Please hold a 22 mm cable bundle where it comes down on to a robot's forearm.

Take the first of two M5 threads in the forearm as datum. The second is 16 mm along x. Both are in a milled pad that reaches from -12 to 28 mm in x and is 20 mm wide. The bundle runs along x and is gripped by a bought band clip. The clip's foot lies on your piece and is fixed by an M4 x 6 screw at (84, -2); its tab is 1.6 mm thick. The bundle's middle passes at y = 20.

Reckon with a pull of 100 N in any direction, often repeated, and with splashed water. 150 pieces a year.

Pad and clip can share one plane, so a flat strip does it and nothing needs bending. It is cut by laser from S235, 112 x 30 mm, and reaches from 8 mm behind the first thread to 20 mm past the clip's screw. Across, it runs from -7 to 23 mm, so the bundle's middle lies over it.

The thickness is 4 mm for two reasons. The clip's screw has 4.4 mm left under its tab, and a tapped hole in 4 mm plate gives it a full diameter of thread, with no nut to hold behind the strip.

The second reason is bending. From the clip to the nearer M5 screw it is 68 mm, so 100 N makes 6.8 N·m. On 24.5 mm of net width that is about 104 MPa. A 3 mm strip would see 185.

The edges are tumbled before powder coating, because the cable's sleeve touches them.

CAD program (FreeCAD, mm):

```python
"""Forearm bracket. The origin is the middle of the strip's rear end, on its underside; the brief's datum, the first M5 thread, lies at (8, -8)."""

import FreeCAD as App
import Part
from FreeCAD import Vector

CLEAR = {3: 3.4, 4: 4.5, 5: 5.5, 6: 6.6, 8: 9, 10: 11, 12: 13.5}
ARM_BRACKET = (112, 30)
HOLDER_T = 4
ARM_BRACKET_SCREWS = [(8, -8), (24, -8)]
ARM_CLIP_AT = 92


def flat(width, height, radius, thickness, *drillings):
    """A plate with holes, each drilling a list of places and a diameter."""
    plate = Part.makeBox(width, height, thickness, Vector(0, -height / 2, 0))
    corners = [e for e in plate.Edges if e.BoundBox.ZLength > thickness / 2]
    plate = plate.makeFillet(radius, corners)
    for places, d in drillings:
        for x, y in places:
            plate = plate.cut(Part.makeCylinder(d / 2, thickness + 2, Vector(x, y, -1)))
    return plate


ARM_CLIP_SCREW = (ARM_CLIP_AT, -ARM_BRACKET[1] / 2 + 5)

result = flat(*ARM_BRACKET, 4, HOLDER_T, (ARM_BRACKET_SCREWS, CLEAR[5]), ([ARM_CLIP_SCREW], 4))
Part.show(result)
```
